Roof of a 25 g folding quadcopter; it also caps four arm hinges. Datum: ground under the body's centre, nose −y, mm.
- Lower shell: same outline, 27.4 × 29.2 at waists, meets at z 14.8. Hollow posts at (±15.85, ±15.85) end at z 16.3, with sockets 2.7 wide, 0.9 deep. Tapping screws, 1.4, rise through them to z 19.15. Inward of each post a detent finger, 2.7 wide at the seam, rises to z 18.5 and springs within 7 of the hinge.
- Arms: 9.5 knuckles, bore 7.4, top z 18.6, swing 113° anticlockwise from the outward diagonal; open stop at 225° from the arm, radius 5 to 6; stowed stop against the side of the 6 wide arm, ending 5.4 along it. Two 0.5 leads cross each rim inward.
- Flight board: top z 14.6, to be held down at (±11.1, ±6.3).
- Camera: block 6 square, y −11.6 to −10.1, axis z 14.8; its 5.8 bezel bears forward at y −13.5 by ears 8.4 wide.
- Charging socket: 4.25 wide, faces −x, top z 18.
- Loads, 17 from a hinge: 10 N upward or sideways.
- Blades pass at z 25.

200,000 a year.

The hinges set the structure. A 10 N landing levers the knuckle against its far edge and lifts the cap with 10 × 21.75 / 9.5 = 23 N, so each disc has a 1.35 mm plate, where the general wall is 0.95.

Under it a 4.2 boss seats on the post, with a 2.6 spigot in the socket and a 1.1 pilot for the screw. The disc's underside is at z 18.7, so the screw cannot clamp the knuckle. Four gussets reach into the knuckle's bore as its upper bearing. A gate with sloping sides gathers the leads, and the corners behind the stops are solid.

I injection mould it in ABS, parted at z 14.8. The lens hole and socket opening both run out at that plane, so the tool needs no slides. Four ribs hold the board down, and a forked rib straddles the camera block to keep it upright. The faceted crown peaks at z 23.8, under the blades.

The model, in build123d:

```python
"""Upper shell."""

import functools
import math
from build123d import *

HINGE_SQUARE = 31.7            # between neighbouring arm hinges
HINGE = HINGE_SQUARE / 2
FOLD = 113                     # degrees, anticlockwise, from open to stowed
CORNERS = {"front right": 225, "front left": 315, "rear left": 45, "rear right": 135}
WALL = 0.95                    # a little over the least that fills in ABS
DRAFT = 1
LEAN = math.tan(math.radians(DRAFT))
PLAY = 0.1
LEAD_IN = 0.3
ROOT_R = 0.25
SEAM = 14.8                    # where the shells meet
LEDGE = 17
WAIST_SIDE, WAIST_END = 13.7, 14.6
STOP_REACH = 6                 # the open stop's face ends this far from its hinge
FLANK_REACH = 5.4              # the stowed stop's face ends this far along the arm
APEX, PLATEAU, EAVE = 23.8, 23, 18.1
NOTCH_X, EAVE_X = 7.4, 11.8
SHOULDER = (9.7, 5.3)
RIDGE_TIP = 8.1
TAIL_Y, TAIL_HALF, TAIL_APEX, TAIL_TOP = 13.4, 8.9, 9.3, 20.3
TAIL_RECESS = (-6.9, 4.9)
HOOD_TOP = 19.2
NOSE_WIDTH, NOSE_FACE, NOSE_SEAT = 7, -14.4, -13.5
COLLAR_D, COLLAR_FACE = 7.6, -15                         # round the lens
PORT_FACE = -14.2
PORT_HOOD = 8.6
PORT_WIDTH, PORT_NOTCH, PORT_NOTCH_END = 4.9, 3, -12.5
KNUCKLE_D, KNUCKLE_BORE = 9.5, 7.4
KNUCKLE_ROOM = KNUCKLE_D / 2 + 0.2
ARM_TOP = 18.6
DISC_BOTTOM = ARM_TOP + PLAY
DISC_TOP = 21
RIM_WIDTH, RIM_HEIGHT = 0.55, 0.3
DISC_CEILING = 19.35           # the disc is thicker than the walls, as a landing pries it up
POST_D = 4.4
POST_TOP = 16.3
BOSS_D, SPIGOT_D, SPIGOT_LENGTH = 4.2, 2.6, 0.8          # the disc's boss seats on the post, and its spigot locates the shells
PILOT_D, PILOT_END = 1.1, DISC_TOP - RIM_HEIGHT - WALL
GUIDE_ANGLES, GUIDE_BOTTOM = (50, 130, 230, 310), 17.7   # four gussets on the boss, whose ends are the knuckle's upper bearing
SCREW_D = 1.4
BUTTRESS_R, UPPER_BUTTRESS_R = 6.9, 5.7                  # back both stops
GATE_MOUTH, GATE_WIDTH = 4, 2.8                          # the leads' way under the disc: its sloping sides gather them
NECK_HALF = 3.2
FINGER_R = 5.15
FINGER_ROOM = NECK_HALF - WALL
ARM_WIDTH = 6
BOARD_Z, BOARD_T = 13.8, 0.8
BOARD_TOP = BOARD_Z + BOARD_T
CAMERA_SIDE, CAMERA_FRONT, CAMERA_BACK = 6, -11.6, -10.1
CAMERA_RIB_WIDTH, CAMERA_RIB_BOTTOM = 8.6, 15.9          # a forked rib under the crown keeps the camera upright
PEG_X = 11.1
PEG_Y = 6.3
PEG_RIB = 2.6
BEZEL_D = 5.8
BEZEL_EARS = 8.4
LENS_FRONT = -15.9
BELOW = (Align.CENTER, Align.CENTER, Align.MAX)


def polar(radius, degrees):
    return radius * math.cos(math.radians(degrees)), radius * math.sin(math.radians(degrees))


def turned(point, degrees):
    c, s = polar(1, degrees)
    return point[0] * c - point[1] * s, point[0] * s + point[1] * c


def hinge_place(angle):
    """On the hinge's axis at floor level, with +x along the open arm."""
    return Location((*polar(HINGE * math.sqrt(2), angle), 0), (0, 0, angle))


HINGES = [hinge_place(angle) for angle in CORNERS.values()]
PEGS = [(a * PEG_X, b * PEG_Y) for a in (-1, 1) for b in (-1, 1)]


def inset(points, by):
    """An anticlockwise outline moved inward, with mitred corners."""
    out = []
    for a, b, c in zip(points[-1:] + points[:-1], points, points[1:] + points[:1]):
        u, v = (Vector(b) - Vector(a)).normalized(), (Vector(c) - Vector(b)).normalized()
        shift = Vector(-u.Y - v.Y, u.X + v.X) * (by / (1 + u.dot(v)))
        out.append((b[0] + shift.X, b[1] + shift.Y))
    return out


def oblong(x0, x1, y0, y1):
    return [(x0, y0), (x1, y0), (x1, y1), (x0, y1)]


def prism(points, z0, z1, angle=DRAFT):
    """The outline at z0, drawn out to z1 and narrowing by the draft angle."""
    with BuildPart() as part:
        with BuildSketch(Plane.XY.offset(z0)):
            Polygon(*points, align=None)
        extrude(amount=abs(z1 - z0), dir=(0, 0, z1 - z0))
        draft(part.faces().filter_by(Axis.Z, reverse=True), Plane((0, 0, z0), z_dir=(0, 0, z1 - z0)), angle)
    return part.part


def spun(profile, start=0, end=360):
    """A profile of (radius, z) revolved about z."""
    with BuildPart() as part:
        with BuildSketch(Plane.XZ.rotated((0, 0, start))):
            Polygon(*profile, align=None)
        revolve(axis=Axis.Z, revolution_arc=end - start)
    return part.part


def pin(d, z0, z1, angle=DRAFT):
    """A round of diameter d at z0 that narrows toward z1."""
    return spun([(0, z0), (d / 2, z0), (d / 2 - abs(z1 - z0) * math.tan(math.radians(angle)), z1), (0, z1)])


def body_outline():
    """Each side runs from the stop of one stowed arm through its waist to the stop of the next open arm."""
    flank = [Vector(HINGE, -HINGE) + Vector(turned((along, ARM_WIDTH / 2), FOLD - 45)) for along in (KNUCKLE_D / 4, FLANK_REACH)]
    points = []
    for side, waist in enumerate((WAIST_SIDE, WAIST_END) * 2):
        run = [*((p.X, p.Y) for p in flank), (waist, 0), (HINGE, HINGE - STOP_REACH), (HINGE, HINGE - 0.75 * KNUCKLE_D / 2)]
        points += [turned(p, 90 * side) for p in run]
    return points


def crown(wall):
    """The faceted roof, or with a wall the room under it: plateau, side, ridge and eave facets, eight times."""
    apex, notch, eave, shoulder = Vector(0, 0, APEX), Vector(NOTCH_X, 0, PLATEAU), Vector(EAVE_X, 0, EAVE), Vector(*SHOULDER, PLATEAU)
    edge = shoulder - notch
    plateau, side = (notch - apex).cross(edge), (eave - notch).cross(edge)
    tip = Vector(RIDGE_TIP, RIDGE_TIP, APEX - RIDGE_TIP * (plateau.X + plateau.Y) / plateau.Z)
    ridge = Vector(1, 1, -(side.X + side.Y) / side.Z).cross(tip - shoulder)
    with BuildPart() as eighth:
        with BuildSketch(Plane.XY.offset(SEAM - 1)):
            Polygon((0, 0), (HINGE + 1, 0), (HINGE + 1, HINGE + 1), align=None)
        extrude(amount=APEX)
        for point, normal in ((apex, plateau), (notch, side), (tip, ridge), (eave, edge.cross(Vector(0, 0, 1)))):
            split(bisect_by=Plane(point - normal.normalized() * wall, z_dir=normal), keep=Keep.BOTTOM)
        mirror(about=Plane.XZ)
    with BuildPart() as roof:
        with PolarLocations(0, 4):
            add(eighth.part)
        with Locations((0, 0, LEDGE - wall)):
            Box(3 * HINGE, 3 * HINGE, LEDGE, align=BELOW)
    return roof.part


@functools.cache
def upper_body(wall):
    """The outside of the upper shell, or with a wall the room in it."""
    tail = [(0, TAIL_APEX - 3), (TAIL_HALF, TAIL_Y - 3), (TAIL_HALF, TAIL_Y), (-TAIL_HALF, TAIL_Y), (-TAIL_HALF, TAIL_Y - 3)]
    with BuildPart() as body:
        add(crown(wall))
        add(prism(inset(body_outline(), wall), SEAM, APEX + 1), mode=Mode.INTERSECT)
        add(prism(inset(tail, wall), SEAM, TAIL_TOP - wall))
        add(prism(oblong(TAIL_RECESS[0] - wall, TAIL_RECESS[1] + wall, TAIL_Y - wall, HINGE + 1), SEAM, TAIL_TOP, -DRAFT), mode=Mode.SUBTRACT)
        add(prism(inset(oblong(-NOSE_WIDTH / 2, NOSE_WIDTH / 2, NOSE_FACE, -NOTCH_X), wall), SEAM, HOOD_TOP - wall))
        add(prism(inset(oblong(PORT_FACE, -NOTCH_X, -PORT_HOOD / 2, PORT_HOOD / 2), wall), SEAM, HOOD_TOP - wall))
        if wall:
            add(nose_seat(SEAM, LEDGE), mode=Mode.SUBTRACT)
            with Locations(*HINGES):
                add(buttress(UPPER_BUTTRESS_R, DISC_TOP), mode=Mode.SUBTRACT)
    return body.part


def nose_seat(z0, z1):
    """The front wall is flat inside, where the bezel's ears bear."""
    return prism(oblong(-BEZEL_EARS / 2 - 1, BEZEL_EARS / 2 + 1, -HINGE, NOSE_SEAT), z0, z1, -DRAFT)


def lens_hole():
    with BuildPart() as hole:
        with BuildSketch(Plane.XZ.offset(-CAMERA_FRONT)):
            with Locations((0, SEAM)):
                Circle(BEZEL_D / 2 + PLAY)
        extrude(amount=CAMERA_FRONT - LENS_FRONT)
    return hole.part


def collar(z1):
    """One shell's half of the ring round the lens, from the seam toward z1."""
    with BuildPart() as ring:
        with BuildSketch(Plane.XZ.offset(-NOSE_SEAT)):
            with Locations((0, SEAM)):
                Circle(COLLAR_D / 2)
        extrude(amount=NOSE_SEAT - LENS_FRONT)
        add(prism(oblong(-COLLAR_D, COLLAR_D, COLLAR_FACE, NOSE_SEAT - WALL / 2), SEAM, z1), mode=Mode.INTERSECT)
    return ring.part


def camera_rib():
    """It straddles the sensor block."""
    half, middle = CAMERA_SIDE / 2 + PLAY / 2, (CAMERA_FRONT + CAMERA_BACK) / 2
    fork = [(half + LEAD_IN, CAMERA_RIB_BOTTOM), (half + PLAY / 2, CAMERA_RIB_BOTTOM + LEAD_IN), (half, SEAM + half)]
    with BuildPart() as rib:
        add(prism(oblong(-CAMERA_RIB_WIDTH / 2, CAMERA_RIB_WIDTH / 2, middle - WALL / 2, middle + WALL / 2), CAMERA_RIB_BOTTOM, APEX, -0.7 * DRAFT))
        add(upper_body(WALL / 2), mode=Mode.INTERSECT)
        with BuildSketch(Plane.XZ):
            Polygon(*fork, *[(-x, z) for x, z in reversed(fork)], align=None)
        extrude(amount=HINGE, mode=Mode.SUBTRACT)
    return rib.part


def port(z1):
    """The opening for the charging socket, from the seam to z1."""
    return prism(oblong(PORT_FACE - 1, PORT_FACE + 2, -PORT_WIDTH / 2, PORT_WIDTH / 2), SEAM, z1)


def knuckle_room(z0, z1):
    """Room for an arm's knuckle, and beside it for the detent finger."""
    with BuildPart() as room:
        add(pin(2 * KNUCKLE_ROOM, z0, z1, DRAFT / 2))
        add(prism(oblong(-BUTTRESS_R - WALL, -POST_D * 0.75, -FINGER_ROOM - PLAY, FINGER_ROOM + PLAY), z0, z1))
    return room.part


def buttress(reach, z1):
    """Fills the corners behind both stops of a hinge, from the seam to z1."""
    with BuildPart() as blocks:
        add(prism(oblong(-reach, 0, POST_D / 2, reach + WALL), SEAM, z1, -DRAFT))
        mirror(about=Plane.XZ)
    return blocks.part


def disc_room():
    """The hollow under a hinge disc, and the gate through which the motor leads leave it."""
    with BuildPart() as room:
        add(pin(KNUCKLE_D - 2 * WALL, DISC_BOTTOM, DISC_CEILING))
        with BuildSketch(Plane.YZ.offset(-BOSS_D / 2)):
            Polygon((-GATE_MOUTH / 2, DISC_BOTTOM), (GATE_MOUTH / 2, DISC_BOTTOM), (GATE_WIDTH / 2, DISC_CEILING), (-GATE_WIDTH / 2, DISC_CEILING), align=None)
        extrude(amount=BOSS_D / 2 - FINGER_R - 2 * WALL)
    return room.part


def disc_boss():
    """The boss that takes the hinge screw, with its spigot and its gussets."""
    r, spigot, tip, guide = BOSS_D / 2, SPIGOT_D / 2, POST_TOP - SPIGOT_LENGTH, KNUCKLE_BORE / 2 - PLAY
    with BuildPart() as boss:
        with Locations(*[Rotation(0, 0, angle) for angle in GUIDE_ANGLES]):
            add(prism(oblong(PILOT_D, KNUCKLE_D / 2, -WALL / 2, WALL / 2), GUIDE_BOTTOM, DISC_CEILING, -DRAFT))
        add(spun([(0, GUIDE_BOTTOM), (guide - LEAD_IN, GUIDE_BOTTOM), (guide, GUIDE_BOTTOM + LEAD_IN), (guide, DISC_BOTTOM), (guide + WALL / 2, DISC_BOTTOM),
                  (guide + WALL / 2, DISC_CEILING), (0, DISC_CEILING)]), mode=Mode.INTERSECT)
        add(spun([(0, tip), (spigot - 0.2, tip), (spigot, tip + LEAD_IN), (spigot, POST_TOP), (r - PLAY / 2, POST_TOP), (r, DISC_CEILING - ROOT_R),
                  (r + ROOT_R, DISC_CEILING), (0, DISC_CEILING)]))
    return boss.part


@functools.cache
def make_upper_shell():
    r, lean = KNUCKLE_D / 2, (DISC_TOP - DISC_BOTTOM) * LEAN
    disc = spun([(0, DISC_BOTTOM), (r, DISC_BOTTOM), (r - lean, DISC_TOP), (r - RIM_WIDTH, DISC_TOP), (r - RIM_WIDTH - PLAY, DISC_TOP - RIM_HEIGHT),
                 (0, DISC_TOP - RIM_HEIGHT)])
    tip = POST_TOP - SPIGOT_LENGTH
    pilot = spun([(0, tip), (SCREW_D / 2, tip), (PILOT_D / 2, tip + LEAD_IN), (PILOT_D / 2, PILOT_END), (0, PILOT_END)])
    with BuildPart() as ribs:                             # they hold the flight board down on its seats
        with Locations(*PEGS):
            add(prism(oblong(-WALL / 2, WALL / 2, -PEG_RIB / 2, PEG_RIB / 2), BOARD_TOP, APEX, -0.7 * DRAFT))
        add(crown(WALL / 2), mode=Mode.INTERSECT)
    with BuildPart() as shell:
        add(upper_body(0))
        add(collar(APEX))
        add(upper_body(WALL), mode=Mode.SUBTRACT)
        with Locations(*HINGES):
            add(knuckle_room(SEAM, DISC_BOTTOM), mode=Mode.SUBTRACT)
            add(disc)
            add(disc_room(), mode=Mode.SUBTRACT)
            add(disc_boss())
            add(pilot, mode=Mode.SUBTRACT)
        add(ribs.part)
        add(lens_hole(), mode=Mode.SUBTRACT)
        add(camera_rib())
        add(port(HOOD_TOP - WALL), mode=Mode.SUBTRACT)
        add(prism(oblong(PORT_FACE - 1, PORT_NOTCH_END, -PORT_NOTCH / 2, PORT_NOTCH / 2), HOOD_TOP + 1, HOOD_TOP - WALL - PLAY), mode=Mode.SUBTRACT)
    return shell.part


result = make_upper_shell()
```
